The front wall of a box's lower half, 291 mm long in all, joins two end walls, 12 mm thick and 43 mm high, whose ends stop 7 mm behind its outer face; no end grain may show in front. From the middle of its upper outer edge, a brass split pin enters 13 mm down, with flanks at 45 degrees, legs 2.5 x 2.8 mm together, and tails 1.2 mm thick that turn up and down 10.5 mm behind the face and reach 6.5 mm each way, while a loose tray slides past 12.75 mm behind the face. Screws 2.5 x 16 mm rise through the 9 mm base, heads sunk 2 mm, at x = 0 and +/-105 mm, 6 mm behind the face; the pin pulls upwards with 20 N, the lid presses down with 50 N, and 2,000 walls are needed a year.

Acacia strip, 12 x 43 mm, is sawn to 291 mm; 12 mm leaves the tray 0.75 mm of room. A rebate 5 mm deep and 12 mm wide runs right through at each end. It takes the end wall and leaves 7 mm of wood in front, so only long grain shows, but for a trace of end grain at the eased corners.

The split pin's hole is 3.4 mm, a tight fit on its legs, which measure about 3.4 mm across their rounded corners. A 90-degree countersink, 6 mm wide, seats the flanks. Inside, an upright groove 1.5 mm deep, 3.2 mm wide and 16.2 mm long holds the tails. They lie 0.3 mm below the surface, so the tray cannot catch on them, and the groove keeps them from turning.

Three pilots of 1.8 mm enter the lower edge. The screws reach 16 + 2 - 9 = 9 mm, and the holes are 9.5 mm deep. Pilots and pin hole are drilled in a jig. The front corners are eased by 0.8 mm and the outer seam edge by 0.5 mm.

CAD program (CadQuery, mm):

```python
"""Body front."""

import cadquery as cq

LENGTH = 305
OVERHANG = 7
WALL = 12
BASE_H = 9
BODY_H = 43
SEAM_EASE, CORNER_EASE = 0.5, 0.8
REBATE = 5  # depth of the corner rebates
BODY_L = LENGTH - 2 * OVERHANG
PIN_UP = 9
SLOT_DROP = 22
STAPLE_Z = PIN_UP - SLOT_DROP
STAPLE_HOLE = 3.4
STAPLE_MOUTH = 6
STAPLE_GROOVE_L = 13
GROOVE_W, GROOVE_DEPTH, GROOVE_MOUTH = 3.2, 1.5, 7.5
SCREW_L = 16
SCREW_PILOT = 1.8
SCREW_SUNK = 2
TIP_ROOM = 0.5
SCREW_REACH = SCREW_L + SCREW_SUNK + TIP_ROOM
WALL_SCREW_XS = (-105, 0, 105)


def wall():
    """Outer face on y = 0, seam on z = 0: the body's walls fall from it."""
    return (
        cq.Workplane("YZ")
        .polyline([(SEAM_EASE, 0), (WALL, 0), (WALL, -BODY_H), (0, -BODY_H), (0, -SEAM_EASE)])
        .close()
        .extrude(BODY_L / 2, both=True)
    )


def long_wall():
    """A front or back, rebated for the ends, with eased corners."""
    end = BODY_L / 2
    shoulder = end - WALL
    return (
        cq.Workplane("XY")
        .polyline(
            [
                (-end + CORNER_EASE, 0),
                (end - CORNER_EASE, 0),
                (end, CORNER_EASE),
                (end, WALL - REBATE),
                (shoulder, WALL - REBATE),
                (shoulder, WALL),
                (-shoulder, WALL),
                (-shoulder, WALL - REBATE),
                (-end, WALL - REBATE),
                (-end, CORNER_EASE),
            ]
        )
        .close()
        .extrude(-BODY_H)
        .intersect(wall())
    )


def body_wall():
    """A long wall with pilot holes for the base's screws."""
    return (
        long_wall()
        .faces("<Z")
        .workplane(origin=(0, WALL / 2, -BODY_H))
        .pushPoints([(x, 0) for x in WALL_SCREW_XS])
        .hole(SCREW_PILOT, SCREW_REACH - BASE_H)
    )


def with_leg_holes(board, size, groove, z):
    """Hole for a split pin; the tails lie in an upright groove, where they can neither turn nor scratch."""
    return (
        board.faces(">Y")
        .workplane(origin=(0, WALL, z))
        .cskHole(size, GROOVE_MOUTH, 90)
        .faces(">Y")
        .workplane(origin=(0, WALL, z))
        .slot2D(groove + GROOVE_W, GROOVE_W, 90)
        .cutBlind(-GROOVE_DEPTH)
    )


front = (
    with_leg_holes(body_wall(), STAPLE_HOLE, STAPLE_GROOVE_L, STAPLE_Z)
    .faces("<Y")
    .workplane(origin=(0, 0, STAPLE_Z))
    .cskHole(STAPLE_HOLE, STAPLE_MOUTH, 90)
)

result = front
```
